Customers mount their own small solenoid valve on our pneumatic gate valve, and this bracket carries it. The solenoid valve needs two M3 threads, 13.5 mm apart along the gate valve's stem and 22.6 mm across it, in a flat face parallel to the stem and turned outward. Seen from outside with the bonnet below, the lower thread is on the right.

The bracket goes under two of the bonnet's M6 screws, 15 mm apart. They are 25 mm long, have 1.6 mm washers, and pass 13.8 mm of plate before their thread begins. Take the plate's face and the line through these screws as datums. The plate's edge is 4.7 mm outward of the line, and the solenoid valve must clear it. Two more screws, with 10 mm heads, sit 10 mm inward of the line and 19.5 mm either side of the middle. An air fitting on an 8 mm seat stands 57.2 mm from the plate's face.

It is used in plant air, with bakes at 150 °C. The piping carries the whole valve, so keep it light. 400 a year.

Two flat faces at right angles are what an angle section offers, so I saw the bracket from 6061-T6 angle and drill it. It is then tapped, tumbled and anodised.

The short leg lies on the plate, under the M6 screws. At 3 mm thick it leaves them 25 − 1.6 − 3 − 13.8 = 6.6 mm of thread, a little over one diameter. The same 3 mm gives the solenoid valve's M3 screws about five turns.

The bracket is 31 mm wide, and the short leg reaches 5.8 mm inward of the screws. Its corners then pass the neighbouring screw heads with 0.8 mm to spare.

The long leg's outer face stands 13.2 mm outward of the screw line, 8.5 mm above the plate's edge, so the solenoid valve can overhang it. This leg is 48.5 mm long and ends 4.7 mm before the air fitting's seat. The M3 holes are 17.5 and 31 mm from the plate, countersunk to start the screws.

The model, in OpenSCAD:

```openscad
// Bracket. x runs out from the plate's face, y inward from the long leg's outer face,
// which is 13.2 mm outward of the screw line; z = 0 is midway between the M6 screws.
// END_BOLT and BRACKET_TOP are heights over the gate valve's middle.

$fn = 96;

BOLT_HOLE = 6.6;
END_BOLT = 38.3;
END_PITCH = 15;
BRACKET_L = 48.5;
BRACKET_H = 19;
BRACKET_W = 31;
BRACKET_T = 3;
BRACKET_TOP = 51.5;
BRACKET_HOLES = [for (v = [END_PITCH / 2, -END_PITCH / 2]) [BRACKET_TOP - END_BOLT, v]];
PAD_HOLES = [[17.5, -11.3], [31, 11.3]];
PAD_THREAD = 3;
PAD_SINK = 3.5;
eps = 0.01;

// Countersunk 90 degree hole, down from z = 0
module pad_hole() {
    sink_depth = (PAD_SINK - PAD_THREAD) / 2;
    translate([0, 0, -BRACKET_T - eps])
        cylinder(h = BRACKET_T + 2 * eps, d = PAD_THREAD);
    translate([0, 0, -sink_depth])
        cylinder(h = sink_depth + eps, r1 = PAD_THREAD / 2, r2 = PAD_SINK / 2 + eps);
}

difference() {
    linear_extrude(BRACKET_W, center = true)
        union() {
            square([BRACKET_L, BRACKET_T]);
            square([BRACKET_T, BRACKET_H]);
        }

    // for the solenoid valve
    rotate([90, 0, 0])
        for (place = PAD_HOLES)
            translate(place) pad_hole();

    rotate([90, 0, 90])
        for (place = BRACKET_HOLES)
            translate([place[0], place[1], -eps])
                cylinder(h = BRACKET_T + 2 * eps, d = BOLT_HOLE);
}
```
